Please design the rear cover of the box that carries a crawler's camera and lamps. It closes the box air-tight and holds the socket of the cable from the hull.

Zero is the box's rear face on the camera's axis; depths go forward, in mm. Outside, the box is 66 wide and runs from 13 above the axis to 55 below, with corners of 4. Its opening is 56 wide, from 8 above to 50 below, with corners of 8; for the first 10.5 of depth it is 0.8 wider all round, and from there a bevel of 0.6 leads in. Each side wall has two 3.4 holes, countersunk outside, 7 deep, at 1 and 41 below the axis. The socket has an M16 thread 8 long and sits 4 below the axis; its lead needs space behind it. Leads fill the box from 20 deep.

The air inside is up to 1 bar above outside, and in use the box goes 10 m under water. It is opened for service; a valve in its right wall lets the air out. 100 a year.

The box's walls are only 4.2 thick at the rim, too thin for screws from behind. So the cover is a plug, held by M3 screws through the side walls. One bar on 56 × 58 pushes it out with about 325 N, some 80 N a screw. So let the air out by the box's valve before you loosen any of them, or the cover can fly out.

The O-ring lies round the plug at 13 to 15 deep, inside the screws, so their holes need no seal. The groove leaves 1.2 for a 1.5 cord, a 20% squeeze. Behind it the plug steps out to follow the wider mouth. The M3 holes are blind and stop 4 short of the pocket, so no air escapes through them.

The outer plate is 6 thick and matches the box's outline. With 2 more behind it, the socket gets its full 8 of thread. A pocket 34 wide gives the socket's lead its space. It is milled from 6061-T6, and the plug reaches 18 deep, short of the leads.

CAD program (OpenSCAD, mm):

```openscad
// Carrier cover. X runs forward, Y left and Z up from the camera's axis; the box's rear face, the brief's zero, lies at X = -38.

$fn = 96;
eps = 0.01;

SIDES = [-1, 1];  // right, left
PITCH = 0.5;      // M3, ISO 261
TAP_DRILL = 2.5;
BOX_REAR = -38;
BOX_HALF = 33;
BOX_Z = [-55, 23];
BOX_LOW_TOP = 13;
COVER_T = 6;
CARRIER_ROOM = [-28, 28, -50, 8, 8];  // y from, y to, z from, z to, corner radius
ROOM_MOUTH = 0.8;
COVER_RELIEF = -27.5;
COVER_SCREWS = [[-31, -1], [-31, -41]];  // x, z
COVER_GROOVE = -24;
COVER_GLAND_Z = -4;

// The corners of an outline, moved outward.
function grown(b, by) = [b[0] - by, b[1] + by, b[2] - by, b[3] + by, b[4] + by];

COVER_PLATE = [-BOX_HALF, BOX_HALF, BOX_Z[0], BOX_LOW_TOP, 4];
COVER_PLUG = grown(CARRIER_ROOM, -0.1);
COVER_STEP = grown(CARRIER_ROOM, ROOM_MOUTH - 0.1);
COVER_END = COVER_GROOVE + 4;

// The depths of a blind tapped hole that takes 5.7 of screw.
COVER_THREAD = ceil(2 * (5.7 + 1.5 * PITCH)) / 2;
COVER_DRILL = COVER_THREAD + ceil(3 * PITCH + 0.2) / 2;

// A rounded rectangle: [u0, u1, v0, v1, radius].
module box(b) {
    hull()
        for (u = [b[0] + b[4], b[1] - b[4]], v = [b[2] + b[4], b[3] - b[4]])
            translate([u, v]) circle(r = b[4]);
}

// Extrudes a (y, z) profile along X from one station to another.
module prism(start, end) {
    translate([start, 0, 0])
        rotate([90, 0, 90])
            linear_extrude(height = end - start) children();
}

// A blind tapped M3 hole, down along -z.
module tapped_hole() {
    translate([0, 0, -COVER_THREAD]) cylinder(d = 3, h = COVER_THREAD + eps);
    translate([0, 0, -COVER_DRILL]) cylinder(d = TAP_DRILL, h = COVER_DRILL);
}

module plate() {
    chamfer = 1;
    hull() {
        prism(BOX_REAR - COVER_T + chamfer, BOX_REAR) box(COVER_PLATE);
        prism(BOX_REAR - COVER_T, BOX_REAR) box(grown(COVER_PLATE, -chamfer));
    }
}

module plug() {
    chamfer = 0.8;
    hull() {
        prism(BOX_REAR - 1, COVER_END - chamfer) box(COVER_PLUG);
        prism(BOX_REAR - 1, COVER_END) box(grown(COVER_PLUG, -chamfer));
    }
}

module cover() {
    difference() {
        union() {
            plate();
            prism(BOX_REAR - 1, COVER_RELIEF - 0.3) box(COVER_STEP);
            plug();
        }

        // seal groove
        prism(COVER_GROOVE - 1, COVER_GROOVE + 1)
            difference() {
                box(CARRIER_ROOM);
                box(grown(CARRIER_ROOM, -1.2));
            }

        // pocket
        prism(BOX_REAR + 2, COVER_END + eps) box([-17, 17, -44, 4.5, 6]);

        // cable gland
        prism(BOX_REAR - COVER_T - eps, BOX_REAR + 2 + eps)
            translate([0, COVER_GLAND_Z]) circle(d = 16);

        // side screws
        for (s = SIDES, p = COVER_SCREWS)
            translate([p[0], s * COVER_STEP[1], p[1]])
                rotate([-s * 90, 0, 0]) tapped_hole();
    }
}

cover();
```
